- Stops a twist-on coupler from turning back. A spring lifts the pin behind a jaw of the other half.
- Datum: the coupler's face, z outward.
- Bore: 8 mm from z = 0 to -9, then 10.5 mm to z = -28, open at the back for assembly.
- Spring: 9 mm outside, seated at z = -28. It gives 5 N at 16 mm length and 9 N at 9 mm.
- The jaw's back is a straight wall 12 mm high. The pin must overlap it by at least 5 mm, and must press down flush with the face.
- Side load when a robot's foot sticks: 1.6 kN.
- Pins slide only when a module is changed, indoors. Volume: 65 a year.

The pin works as a short cantilever out of its bore. I let it stand out 7 mm with a 1 mm chamfer, so 6 mm of straight side meets the jaw. The load then acts about 3 mm above the face: 1,600 x 3 = 4.8 N m over 49 mm³ is 98 MPa in bending, with 32 MPa of shear. Stainless 303 takes that, turns freely and needs no coating that would wear in the bore.

The shank is 7.94 mm, 0.06 mm under the bore, so it slides without leaning much. A collar 10 mm wide and 3 mm thick stops it against the bore's step and gives the spring its seat. Raised, the pin leaves the spring 16 mm; pressed flush, 9 mm. All of it is turned from bar in one setting, 19 mm long.

The part in FreeCAD (millimetres):

```python
"""Lock pin. Here z = 0 is the back of its collar, which lies 12 mm under the coupler's face when the pin is raised."""

import FreeCAD as App
import Part
from FreeCAD import Vector

PIN_D = 8
PIN_PLAY = 0.06
PIN_OUT = 7
PIN_GUIDE = 9
PIN_COLLAR_D = 10
PIN_COLLAR_H = 3


def section(*points):
    """Half an outline about z, as (radius, height)."""
    corners = [Vector(x, 0, z) for x, z in points]
    return Part.Face(Part.makePolygon(corners + corners[:1]))


def make_lock_pin():
    r, c, top = (PIN_D - PIN_PLAY) / 2, PIN_COLLAR_D / 2, PIN_COLLAR_H + PIN_GUIDE + PIN_OUT
    half = section((0, 0), (c, 0), (c, PIN_COLLAR_H), (r, PIN_COLLAR_H), (r, top - 1), (r - 1, top), (0, top))
    return half.revolve(Vector(0, 0, 0), Vector(0, 0, 1), 360)


result = make_lock_pin()
Part.show(result)
```
